This is the housing of the screw valve that empties a chiller's bath at the rear; 2,000 a year are needed, for water or glycol at −20 to 70 °C under a head of 0.22 m. From the outer face of the 1.5 mm rear wall, which has a 12.2 mm hole on the valve's horizontal axis, a hose of 8 mm bore arrives inside, and an 8 mm tube leaves straight down, 6.6 mm behind the wall, with its end 6.5 mm below the axis. The valve screw, shut, has its flat end with a 7 mm soft seal 4 mm behind the wall, an O-ring for a 10 mm bore at 13.5 mm, a groove 7 mm across from 17 to 25.5 mm, and an M12 x 1 thread from there to 34 mm; it must stop after opening by 4 mm.

Nearly every surface is round about one axis, so the body is turned from 316 bar, and only the outlet and the stop's hole are drilled across.

An 18 mm barrel bears on the wall, and an M12 x 1 neck passes through it for a nut inside. The hose barb beyond has 9.4 mm crests, so it passes through hole and nut.

The 10 mm bore ends in a flat seat round a 5 mm hole, which the seal overlaps by 1 mm. The 5 mm outlet starts 0.1 mm from the seat and points down, so the chamber empties. Its mouth is a socket of 8.1 mm, 2.5 mm deep, for the tube.

Between thread and bore, an 11 mm relief and a short cone squeeze the O-ring in gently. An M3 hole enters this relief from above, 22.5 mm behind the wall. After 4 mm the groove's end, then at 21 mm, meets the flank of a set screw there. The thread still engages by 4.5 mm.

The model, in CadQuery:

```python
"""Drain body. z runs rearward along the axis from the wall's outer face; +y points down."""

import cadquery as cq

DRAIN_TURNS = 4
OUTLET_AT = 6.6
SEAT_AT = 4


def turned(plane, profile):
    return plane.polyline(profile).close().revolve(360, (0, 0, 0), (0, 1, 0))


def barbs(root, crest, tip, count=3, pitch=5.5):
    """Outline of a hose barb that ends at z = tip."""
    rise = (crest - root) / 2
    return [p for k in range(count, 0, -1) for p in ((root / 2, tip - k * pitch), (crest / 2, tip - k * pitch + rise))] + [(root / 2, tip)]


DRAIN_BODY_OUT = [*[(r, -z) for r, z in barbs(8, 9.4, 32)][::-1], (4, -12), (5.4, -12), (6, -11.4), (6, -2), (5.3, -2), (5.3, 0), (9, 0), (9, 33.5), (8.5, 34)]
DRAIN_BODY_IN = [(6, 34), (6, 25), (5.5, 25), (5.5, 20), (5, 19), (5, SEAT_AT), (2.5, SEAT_AT), (2.5, -32)]
STOP_GROOVE = (3.5, 13, 21.5)
DRAIN_STOP = (0, -8.7, SEAT_AT + STOP_GROOVE[1] + DRAIN_TURNS + 1.5)  # a set screw in the groove ends the opening

body = turned(cq.Workplane("XZ"), DRAIN_BODY_OUT + DRAIN_BODY_IN)
outlet = turned(
    cq.Workplane("XY", origin=(0, 9, OUTLET_AT)),
    [(0, 0), (4.05, 0), (4.05, -2.5), (2.5, -3.4), (2.5, -6), (0, -6)],
)
stop = cq.Workplane("XZ", origin=DRAIN_STOP).circle(3 / 2).extrude(5, both=True)

result = body.cut(outlet).cut(stop)
```
